Please design the spacer that holds a small drone's two frame plates apart. The plates are parallel, each 1.6 mm thick, and must stand 37 mm apart, face to face. At each position both plates have a 3.2 mm hole on a common axis, and an M3 x 8 cap screw comes in from outside at either end. At some positions the plates' edge is only 4.5 mm from the axis, so stay within that.

The worst load is on two spacers that stop a sliding 0.4 kg battery at 5 g. That is 10 N each, sideways, up to 10 mm above the lower plate. Every gram counts in flight. The craft flies outdoors in dry weather. We need 24,000 a year.

The screws decide most of this part. An M3 x 8 screw loses 1.6 mm in the plate and reaches 6.4 mm into the spacer, so each end is threaded 7.5 mm deep in a hole drilled 9.5 mm deep.

I take 5 mm round bar in aluminium 6061-T6. It leaves 1 mm of wall round the thread and 2 mm to the plates' edge. The battery's 10 N, taken 10 mm up a 37 mm beam, gives 10 x 10 x 27 / 37 = 73 N mm. On the bored section's 10.7 mm³ that is 7 MPa, so strength isn't the issue. A spacer weighs about 1.6 g, a third of one in steel.

The bar is bought at its finished diameter, so the lathe only faces, chamfers, drills and taps. That suits 24,000 a year. The 37 mm length is the one size that matters, and the 0.3 mm end chamfers keep burrs off the seating faces. The spacers are anodised.

CAD program (FreeCAD, mm):

```python
"""Spacer."""

import math
import FreeCAD as App
import Part
from FreeCAD import Vector

BREAK = 0.3  # chamfer on turned edges and lead-ins
PITCH = {2: 0.4, 2.5: 0.45, 3: 0.5, 5: 0.8}  # ISO metric coarse threads
GAP = 37  # between the plates
SPACER_D, SPACER_THREAD, SPACER_DRILL = 5, 7.5, 9.5


def tan(angle):
    return math.tan(math.radians(angle))


FLIP = App.Rotation(Vector(1, 0, 0), 180)


def drilled(d, depth, thread, thread_depth):
    """A blind hole from z = 0 upward, with the drill's point and a thread at its major diameter."""
    drill = Part.makeCylinder(d / 2, depth)
    point = Part.makeCone(d / 2, 0, d / 2 / tan(59), Vector(0, 0, depth))
    mouth = Part.makeCylinder(thread / 2, thread_depth)
    return drill.multiFuse([point, mouth]).removeSplitter()


def tapped(thread, thread_depth, depth):
    return drilled(thread - PITCH[thread], depth, thread, thread_depth)


spacer = Part.makeCylinder(SPACER_D / 2, GAP)
spacer = spacer.makeChamfer(BREAK, [e for e in spacer.Edges if isinstance(e.Curve, Part.Circle)])
for end in (App.Placement(), App.Placement(Vector(0, 0, GAP), FLIP)):
    spacer = spacer.cut(tapped(3, SPACER_THREAD, SPACER_DRILL).transformed(end.toMatrix()))

result = spacer
Part.show(result)
```
